Inside the sealed box of a pool robot, a flat gearmotor lies with its shaft pointing forward through the wall. Hold it there, and take its torque.

From the shaft's axis and the gearbox's front face:
- Gearbox 37 mm across, with four M3 holes on a 28 mm circle, at 45 degrees to the horizontal.
- A 12 mm spigot, 7.5 mm long, enters a bore in the wall and alone sets the shaft's position.
- The wall stands 5.5 mm in front of the face at the shaft. It is bowed and leans, so the gap is 5.2 mm at the lower screws, and 2.9 mm at 50 mm from the shaft on the bosses' side. M3 screw heads are 2.4 mm high.
- Two bosses for 3.5 mm screws stand 31 and 44 mm to the left, seen from behind the motor, 9.5 mm below the axis and 10.5 mm behind the face. They are driven from above.

Peak torque 0.6 N m, either way. The air is kept dry. 60,000 brackets a year.

With 5.2 mm between gearbox and wall at the lower screws, and 2.4 mm of that taken by their heads, the bracket has to be thin. Sheet of 1.5 mm leaves 1.3 mm free there, and 1.4 mm at the plate's outer end; a moulded one would need most of that gap. The torque is small: 0.6 N m over 37.5 mm is 16 N at the foot.

The dry air allows galvanised steel with bare cut edges, and the volume pays for a progressive die. A plate carries the four screws, and a foot bends back from its side to rest on the bosses. The bend has a 1.5 mm inside radius. A 3 mm wide notch beside it keeps the plate from tearing.

The bracket must not argue with the spigot. Its middle hole is 12.1 mm, and the foot's holes are 3.9 mm, so the motor finds the wall's bore before the foot is screwed down. The gearbox's four screws, in 3.4 mm holes, are tightened before the motor goes into the box, as the wall then leaves no room for a driver.

The model, in build123d:

```python
"""Selector bracket."""

import math
from build123d import *

FINE_DRAFT = 0.6
CLEAR = {4.2: 4.6, 4: 4.5, 3.5: 3.9, 3: 3.4, 2.9: 3.3}
GEARBOX_PCD = 28
SELECTOR_PILOT = 12
PILOT_PLAY = 0.1
BRACKET_T, BRACKET_HALF, FOOT, FOOT_DROP, FOOT_L, FOOT_HOLES = 1.5, 21, (25, 50), 8, 21, [(31, 12), (44, 12)]


def sin(a):
    return math.sin(math.radians(a))


def cos(a):
    return math.cos(math.radians(a))


def tan(a):
    return math.tan(math.radians(a))


def outline(*runs):
    """A closed face in XY. A tuple is a corner, a list is a smooth curve through its points."""
    edges, ends = [], []
    for run in runs:
        points = [Vector(*p) for p in (run if isinstance(run, list) else [run])]
        if ends and (ends[-1] - points[0]).length > 1e-6:
            edges.append(Edge.make_line(ends[-1], points[0]))
        if len(points) > 1:
            edges.append(Edge.make_three_point_arc(*points) if len(points) == 3 else Edge.make_spline(points))
        ends += [points[0], points[-1]]
    if (ends[-1] - ends[0]).length > 1e-6:
        edges.append(Edge.make_line(ends[-1], ends[0]))
    face = Face(Wire(edges))
    return face if face.normal_at().Z > 0 else -face


def through(face, axis, start=-400, end=400):
    """The face, drawn in the two other coordinates, extruded along an axis."""
    plane, way = {"x": (Plane.YZ.offset(start), (1, 0, 0)), "y": (Plane.XZ.offset(-start), (0, 1, 0)), "z": (Plane.XY.offset(start), (0, 0, 1))}[axis]
    return Solid.extrude(plane * face, Vector(way) * (end - start))


def post(at, way, d, length, draft=FINE_DRAFT):
    """A round post or core pin, d across at its foot, that narrows along its way."""
    plane = Plane(at, z_dir=way)
    return Solid.make_cone(d / 2, d / 2 - length * tan(draft), length, plane) if draft else Solid.make_cylinder(d / 2, length, plane)


def rod(at, way, d, length):
    return post(at, way, d, length, 0)


Y = Vector(0, 1, 0)
Z = Vector(0, 0, 1)
GEARBOX_HOLES = [(GEARBOX_PCD / 2 * cos(a), GEARBOX_PCD / 2 * sin(a)) for a in (45, 135, 225, 315)]


def motor_bracket(spigot):
    """z is the motor's axis and points forward; the motor's face bears on z = 0. Here y points down; in the mirrored result it points up."""
    r = BRACKET_T
    foot = outline((FOOT_DROP - r, 0), (FOOT_DROP - r, r), [(FOOT_DROP - r + 2 * r * sin(a), -r + 2 * r * cos(a)) for a in (0, 45, 90)], (FOOT_DROP + r, r - FOOT_L), (FOOT_DROP, r - FOOT_L), [(FOOT_DROP - r + r * sin(a), -r + r * cos(a)) for a in (90, 45, 0)])
    with BuildPart() as bracket:
        extrude(outline(*BRACKET_LEG), r)
        add(through(foot, "x", *FOOT))
        add([rod((0, 0, 0), Z, spigot + PILOT_PLAY, r)] + [rod((*c, 0), Z, CLEAR[3], r) for c in GEARBOX_HOLES] + [rod((u, FOOT_DROP, r - w), Y, CLEAR[3.5], r) for u, w in FOOT_HOLES], mode=Mode.SUBTRACT)
    return bracket.part


BRACKET_LEG = [(-BRACKET_HALF, 5 - BRACKET_HALF), (5 - BRACKET_HALF, -BRACKET_HALF), (FOOT[0], -BRACKET_HALF), (FOOT[1], -8), (FOOT[1], FOOT_DROP - BRACKET_T), (FOOT[0], FOOT_DROP - BRACKET_T), (FOOT[0], 3),
               (BRACKET_HALF + 1, 3), (BRACKET_HALF + 1, BRACKET_HALF - 5), (BRACKET_HALF - 4, BRACKET_HALF), (5 - BRACKET_HALF, BRACKET_HALF), (-BRACKET_HALF, BRACKET_HALF - 5)]

result = motor_bracket(SELECTOR_PILOT).mirror(Plane.XZ)
```
